- Links a carriage to the lead screw that runs below it, through a window in a deck. 200 are needed a year.
- Datum: screw axis. x runs across, y along the stroke from the lug's middle, z up.
- Carriage underside at z = 39, with clearance holes for M4 at x = -14 and 8, y = ±10.
- Flanged nut on the front side: barrel 10.2 mm in diameter, flange 22, four M3 screws on an 8 mm radius. It must float 0.25 mm until tightened.
- Switch flag on the front side, 8 wide and 1 thick, M3 screws at x = 8.5 and 15.5, z = 14, inner end at x = 4.5 with its corners rounded to 3 mm. It may turn by less than a degree.
- Stops: two rubber buffers, near faces 209 mm apart, tops at z = -17. Stroke 178 mm, with 0.5 mm to spare at each end.
- Room: floor at z = -23, window 48 mm wide, guide blocks 42 mm apart from z = 31 up.
- Worst push: 167 N along the screw.

Stroke, spare and buffers leave 209 - 179 = 30 mm for the lug's length. That length also helps the joint on top: 167 N acting 39 mm below the carriage is 6.5 N m, and screws 20 mm apart hold it with about 163 N each.

I mill it from 6061. The head is 40 mm wide, which leaves 1 mm to each guide block, so the lug can be shifted into line with the screw. Below, it tapers to a toe 26 mm wide that ends 3 mm above the floor and overlaps the buffers by 3 mm.

The nut's bore is 10.8 mm and goes right through, so the barrel never limits the float. The nut's threads are in the front face, where a key can reach them. The flag lies in a seat 1 mm deep and 8.2 mm wide above the nut, and 0.2 mm of play over 12.5 mm of straight edge lets it turn by 0.9 degrees. The top threads sit off centre, as the carriage's holes do, so the lug goes on one way only.

CAD program (FreeCAD, mm):

```python
"""Drive lug. The origin lies on the screw's axis, in the front face: x runs across, y up and z to the front, so the brief's (x, y, z) is (x, z, -y - 15) here."""

import math

import FreeCAD as App
import Part
from FreeCAD import Vector

DECK_Z = 68
PITCH = {3: 0.5, 4: 0.7, 5: 0.8, 6: 1}
DRILL_POINT, TAP_ROOM = 118, 3  # point angle; pitches drilled past a blind thread
LEAD_IN, EDGE_BREAK = 0.4, 0.3
NUT_BORE = 10.8
NUT_LEAD_IN = 0.2
NUT_HOLES = [(8, 0), (0, 8), (-8, 0), (0, -8)]
BLOCK_H = 10
RAIL_SEAT = 1
RAIL_Z = DECK_Z - RAIL_SEAT
LUG_T = 30
LUG_W = 40
LUG_TOE = 26
LUG_DROP = 20
LUG_HOLES = [(x, y) for x in (-14, 8) for y in (-10, 10)]  # off centre, so that the lug goes on one way only
FLAG_L = 34
FLAG_W = 8
FLAG_T = 1
FLAG_HOLES = (-30, -23)
FLAG_PLAY = 0.2
SEAT_DEEP = 1
SEAT_R = 3
LUG_FLAG_X, LUG_FLAG_RISE = 38.5, 14  # a flag on the lug meets a switch under the deck at the loading position
SCREW_Z = 38
LUG_RISE = RAIL_Z + BLOCK_H - SCREW_Z
LUG_OUTLINE = [(-LUG_TOE / 2, -LUG_DROP, 2), (LUG_TOE / 2, -LUG_DROP, 2), (LUG_W / 2, 10, 5), (LUG_W / 2, LUG_RISE, 0), (-LUG_W / 2, LUG_RISE, 0), (-LUG_W / 2, 10, 5)]
DOWN = Vector(0, 0, -1)
REAR = Vector(0, 1, 0)


def facing(origin, way):
    """A place whose z points the given way."""
    return App.Placement(Vector(*origin), App.Rotation(Vector(0, 0, 1), way))


def rectangle(w, h, r=0, y=0):
    return [(-w / 2, y - h / 2, r), (w / 2, y - h / 2, r), (w / 2, y + h / 2, r), (-w / 2, y + h / 2, r)]


def outline(corners):
    """A face through corners (x, y, radius)."""
    points = [Vector(x, y, 0) for x, y, r in corners]
    bends = []
    for i, (x, y, r) in enumerate(corners):
        corner = points[i]
        back = (points[i - 1] - corner).normalize()
        ahead = (points[(i + 1) % len(points)] - corner).normalize()
        half = back.getAngle(ahead) / 2
        reach = r / math.tan(half)
        middle = corner + (back + ahead).normalize() * (r / math.sin(half) - r)
        bends.append((corner + back * reach, middle, corner + ahead * reach))
    edges = []
    for i, (start, middle, end) in enumerate(bends):
        edges.append(Part.LineSegment(bends[i - 1][2], start).toShape())
        if corners[i][2]:
            edges.append(Part.Arc(start, middle, end).toShape())
    return Part.Face(Part.Wire(edges))


def blank(corners, thickness):
    """A milled plate under z = 0, with the edges of both faces broken."""
    plate = outline(corners).extrude(DOWN * thickness)
    return plate.makeChamfer(EDGE_BREAK, [e for e in plate.Edges if e.BoundBox.ZLength < thickness / 2])


def point(d):
    """The height of a drill's point."""
    return d / 2 / math.tan(math.radians(DRILL_POINT / 2))


def tap_drill(m):
    return round(m - PITCH[m], 2)


def bored(*steps):
    """A round hole under the origin, through the steps (diameter, depth) of its section."""
    section = [Vector(0, 0, 0)] + [Vector(d / 2, 0, -z) for d, z in steps]
    if steps[-1][0]:
        section.append(Vector(0, 0, -steps[-1][1]))
    section.append(section[0])
    return Part.Face(Part.makePolygon(section)).revolve(Vector(0, 0, 0), Vector(0, 0, 1), 360)


def tapped(m, depth):
    """A blind thread, with its tap drill run on past it."""
    d, deep = tap_drill(m), depth + TAP_ROOM * PITCH[m]
    return bored((m, 0), (m, depth), (d, depth), (d, deep), (0, deep + point(d)))


def seat(d, depth, lead_in=LEAD_IN):
    """A bore with a lead-in."""
    return bored((d + 2 * lead_in, 0), (d, lead_in), (d, depth))


def flag_seat(blade, long, middle, above=0):
    """The corners of the seat of a flag that ends in its blade at the given place; it may be opened upward."""
    return [(blade + (SEAT_R - long) / 2 + u, v, r) for u, v, r in rectangle(long + SEAT_R + 2 * FLAG_T, FLAG_W + FLAG_PLAY + above, SEAT_R, middle + above / 2)]


NUT_THREAD = 6
FLAG_THREAD = 6
LUG_THREAD = 8
LUG_TOP_HOLES = [(x, LUG_RISE, -y - LUG_T / 2) for x, y in LUG_HOLES]
LUG_FLAG_HOLES, LUG_FLAG_SEAT = [(LUG_FLAG_X + x, LUG_FLAG_RISE, -SEAT_DEEP) for x in FLAG_HOLES], flag_seat(LUG_FLAG_X, FLAG_L, LUG_FLAG_RISE)


def nut_mount(thickness):
    return [seat(NUT_BORE, thickness, NUT_LEAD_IN)] + [tapped(3, NUT_THREAD).translated(Vector(x, y, 0)) for x, y in NUT_HOLES]


lug = blank(LUG_OUTLINE, LUG_T)
lug = lug.cut(nut_mount(LUG_T))  # in its front face, where a key reaches the screws with the carriage at the motor's end
lug = lug.cut(outline(LUG_FLAG_SEAT).extrude(DOWN * SEAT_DEEP))
lug = lug.cut([tapped(4, LUG_THREAD).transformed(facing(at, REAR).toMatrix()) for at in LUG_TOP_HOLES])
lug = lug.cut([tapped(3, FLAG_THREAD).translated(Vector(*at)) for at in LUG_FLAG_HOLES])

result = lug
Part.show(result)
```
